Design the cushion that ends the stroke of a diaphragm pump's rod. It stays on the 24.93 mm rod, which tapers to 22.93 mm over its last 3 mm, against the flat back of a 100 mm aluminium plate, and lands on the plastic hub of the air chamber. At mid-stroke the plate is 27 mm from the hub, and the ring should land after 23 mm. The plate also pushes a plunger of the pilot valve, which bottoms 1.8 mm later, so the rod must stop before that. The hub's flat face is 56 mm across with a 30.4 mm hole in it; ribs rise just outside it. If the pump runs dry on 7 bar air, the full 10.5 kN arrives here, up to 90 times a minute. The air may carry some oil, and the temperature is 5 to 50 °C. There is one at each end of the rod, so 8,000 a year.

A flat ring is enough, so it can be die-cut from sheet. Nitrile rubber stands oily air and spreads the blow over the plastic hub. The thickness follows from the stroke: 27 less 23 leaves 4 mm.

I make the ring 56 mm across to use the whole hub and still stay inside the ribs. The contact runs from the hub's 30.4 mm hole out to 56 mm, or 1,740 mm², so 10.5 kN gives 6 MPa. A 45 mm ring would have only half that area. The rubber must be at least 80 Shore A, where its modulus is about 9 MPa. Under 6 MPa the ring then gives about 0.9 mm if its faces grip and 1.5 mm if oil lets them slide, which is less than the plunger's 1.8 mm. Common sheet varies by more than the 0.3 mm left, so order 85 ± 5 Shore A and 4 ± 0.2 mm: the thinnest, softest ring then lands 0.2 mm late and gives 1.45 mm, 1.65 mm in all. At 60 Shore A it could give over 2 mm, and the plate would crush the plunger. The bore is 24.5 mm, a little smaller than the rod, so the ring is stretched on. Only the 1.6 mm farthest from the plate is stretched, as the rest lies over the rod's taper, but the taper draws the ring toward its plate, so it stays there without a fastener.

CAD program (FreeCAD, mm):

```python
"""Rod bumper."""

import FreeCAD as App
import Part
from FreeCAD import Vector

ROD_D = 25
BUMPER_D = 56
BUMPER_T = 4

bore = ROD_D - 0.5
outside = BUMPER_D
length = BUMPER_T

result = Part.makeCylinder(outside / 2, length).cut(Part.makeCylinder(bore / 2, length))
Part.show(result)
```
